This is the front end plate of a small servo motor. It bolts the motor to a machine and holds the front bearing and shaft seal. Stations are mm behind the mounting face; angles are from x.

- Machine: 60 square, pilot 50 h7 x 3, four M5 screws on a 70 circle at 45°.
- Seal 24 x 5, front at -2.7.
- Shaft circlip: turns with the shaft from 2.8 to 3.8, 21.5 across its lugs; it goes in from the front, before the seal.
- Bearing 35 x 11 from 3.8, held both ways; behind it a 0.3 shim and a 35 x 1.5 circlip (groove 37 x 1.6).
- Housing: end face at 7, bore 54, sealed with 1 mm cord.
- Four M3 tie screws at radius 31.5, from 58° every 90°. Heads with washers are 4 high and stay below the mounting face.
- Winding resin starts at 18.3 inside radius 21, and at 17.6 outside it.

The bearing brings 314 N radially, 148 N forwards and at most 98 N rearwards. Coolant splashes the outside. We need 20,000 a year.

Pilot, seal, bearing and housing must share one axis, and 20,000 a year pays for a die. So the plate is die-cast in A380, painted, then turned on both sides; the mounting face stays bare.

The flange is 7 thick. Open notches 4.5 deep sink the 4 mm tie heads by 0.5 and leave 2.5 of metal under them. The bearing seat is 34.99, a light press. Its circlip groove runs from 15.0 to 16.6 and leaves 1.2 of metal behind: 98 / (π x 37 x 1.2) = 0.7 MPa of shear.

The hub ends at 17.8, half a millimetre short of the resin. A cored ring parts it from the spigot, whose wall is 2.3; both sides of the ring have 3° of draft. Six pockets, 2.5 deep, cut the metal in front of the bearing from 6.8 to 4.3. The spigot is 53.97 across, with a groove 0.8 below the bore that squeezes the cord by a fifth.

CAD program (build123d, mm):

```python
"""Front shield."""

from math import cos, radians, sin, tan
from build123d import *

FRAME, FLANGE_T, FLANGE_R = 60, 7, 5
PILOT_D, PILOT_H = 49.98, 3
MOUNT_CIRCLE, MOUNT_D = 70, 5.5
POCKETS, POCKET_R, POCKET_DEEP, POCKET_RIB, POCKET_DRAFT, POCKET_RIM_R = 6, (15, 22), 2.5, 4.5, 6, 0.3
TIE_R = 31.5
TIE_ANGLE = 58
NOTCH_W = 6.6
NOTCH_DEEP = 4.5
M3_CLEAR = 3.4
DRAFT = 2
CORE_DRAFT = 3
LEAD_IN, CAST_R = 0.4, 1
FRONT_BORE = 54
SPIGOT_PLAY, SPIGOT_L, SPIGOT_WALL = 0.03, 3.3, 2.3
RING_GROOVE_W = 1.3
RING_GROOVE_DEEP = 0.8
RING_GROOVE_FROM = 0.8
FRONT_BEARING, FRONT_BEARING_AT = (15, 35, 11, 21.4), 3.8  # 6202, locating
FRONT_SEAT_D = FRONT_BEARING[1] - 0.01
CIRCLIP_T, CIRCLIP_GROOVE_D, CIRCLIP_GROOVE_W = 1.5, 37, 1.6  # DIN 472, 35 x 1.5
FRONT_SHIM = (34.6, 29, 0.3)  # takes up the outer ring's end play, so that a push on the shaft leaves the encoder its gap
SEAL_OD, SEAL_W, SEAL_AT, SEAL_STOP_D = 24, 5, -2.7, 22.8
FRONT_HUB_D, FRONT_HUB_END, FRONT_WEB_AT = 40.4, 17.8, 3
BEARING_RELIEF_D, BEARING_RELIEF = 30, 0.3
COLLAR_AT = FRONT_BEARING_AT + FRONT_BEARING[2]
CIRCLIP_AT = COLLAR_AT + FRONT_SHIM[2]
CIRCLIP_GROOVE_AT = CIRCLIP_AT + CIRCLIP_T - CIRCLIP_GROOVE_W


def polar(r, angle):
    return r * cos(radians(angle)), r * sin(radians(angle))


def slope(angle):
    return tan(radians(angle))


def quarters(r, angle):
    return [polar(r, angle + 90 * k) for k in range(4)]


def level(z):
    return Plane.XY.offset(z)


def outline(points, plane=Plane.XY):
    with BuildSketch(plane) as sketch:
        with BuildLine():
            Polyline(*points, close=True)
        make_face()
    return sketch.sketch


def half_section(points):
    """Half of a round piece, as (radius, z), for a revolve."""
    return outline(points, Plane.XZ)


def edges_at(builder, z):
    return [edge for edge in builder.edges() if all(abs((edge @ t).Z - z) < 0.001 for t in (0, 0.5))]


def spigot(bore, root, way):
    """A spigot's outer side from its root to its end, with O-ring groove and lead-in."""
    r, floor = (bore - SPIGOT_PLAY) / 2, bore / 2 - RING_GROOVE_DEEP
    a, b = RING_GROOVE_FROM, RING_GROOVE_FROM + RING_GROOVE_W
    return [(x, root + way * z) for x, z in [(r, 0), (r, a), (floor, a), (floor, b), (r, b), (r, SPIGOT_L - LEAD_IN), (r - LEAD_IN, SPIGOT_L)]]


seat, seal, hub, inside = FRONT_SEAT_D / 2, SEAL_OD / 2, FRONT_HUB_D / 2, FRONT_BORE / 2 - SPIGOT_WALL
spigot_end, seal_floor, relief = FLANGE_T + SPIGOT_L, SEAL_AT + SEAL_W, FRONT_BEARING_AT - BEARING_RELIEF
lean = slope(CORE_DRAFT)
with BuildPart() as shield:
    with BuildSketch(level(FLANGE_T)):
        RectangleRounded(FRAME, FRAME, FLANGE_R)
    extrude(amount=-FLANGE_T, taper=DRAFT)
    revolve(half_section([(0, -PILOT_H), (PILOT_D / 2 - LEAD_IN, -PILOT_H), (PILOT_D / 2, LEAD_IN - PILOT_H), (PILOT_D / 2, 0), (0, 0)]), Axis.Z)
    # spigot and bearing hub, with a cored ring between them
    revolve(half_section([(0, FLANGE_T), *spigot(FRONT_BORE, FLANGE_T, 1), (inside - 1, spigot_end), (inside - 1, FRONT_HUB_END), (0, FRONT_HUB_END)]), Axis.Z)
    revolve(half_section([(hub + (FRONT_HUB_END - FRONT_WEB_AT) * lean, FRONT_WEB_AT), (inside - (spigot_end - FRONT_WEB_AT) * lean, FRONT_WEB_AT),
                     (inside, spigot_end), (inside, FRONT_HUB_END), (hub, FRONT_HUB_END)]), Axis.Z, mode=Mode.SUBTRACT)
    fillet(edges_at(shield, FRONT_WEB_AT), CAST_R)
    # seal bore, bearing seat and circlip groove
    revolve(half_section([(0, -PILOT_H), (seal + LEAD_IN, -PILOT_H), (seal, LEAD_IN - PILOT_H), (seal, seal_floor), (SEAL_STOP_D / 2, seal_floor), (SEAL_STOP_D / 2, relief),
                     (BEARING_RELIEF_D / 2, relief), (BEARING_RELIEF_D / 2, FRONT_BEARING_AT), (seat, FRONT_BEARING_AT), (seat, CIRCLIP_GROOVE_AT),
                     (CIRCLIP_GROOVE_D / 2, CIRCLIP_GROOVE_AT), (CIRCLIP_GROOVE_D / 2, CIRCLIP_GROOVE_AT + CIRCLIP_GROOVE_W), (seat, CIRCLIP_GROOVE_AT + CIRCLIP_GROOVE_W),
                     (seat, FRONT_HUB_END - LEAD_IN), (seat + LEAD_IN, FRONT_HUB_END), (0, FRONT_HUB_END)]), Axis.Z, mode=Mode.SUBTRACT)
    # pockets between the ribs of the pilot
    with BuildSketch(level(-PILOT_H)) as pockets:
        Circle(POCKET_R[1])
        Circle(POCKET_R[0], mode=Mode.SUBTRACT)
        with PolarLocations(0, POCKETS // 2, angular_range=180):
            Rectangle(PILOT_D, POCKET_RIB, mode=Mode.SUBTRACT)
        fillet(pockets.vertices(), CAST_R)
    extrude(amount=POCKET_DEEP, taper=POCKET_DRAFT, mode=Mode.SUBTRACT)
    fillet(edges_at(shield, POCKET_DEEP - PILOT_H), CAST_R / 2)
    fillet([edge for edge in edges_at(shield, -PILOT_H) if not edge.is_closed], POCKET_RIM_R)
    # open notches for the heads of the tie screws
    with BuildSketch():
        with PolarLocations(0, 4):
            with Locations(Pos(polar(TIE_R, TIE_ANGLE)) * Pos(0, NOTCH_W / 2)):
                SlotCenterToCenter(NOTCH_W, NOTCH_W, rotation=90)
    extrude(amount=NOTCH_DEEP, taper=CORE_DRAFT, mode=Mode.SUBTRACT)
    with Locations(quarters(TIE_R, TIE_ANGLE)):
        Hole(M3_CLEAR / 2)
    with Locations(quarters(MOUNT_CIRCLE / 2, 45)):
        Hole(MOUNT_D / 2)

result = shield.part
```
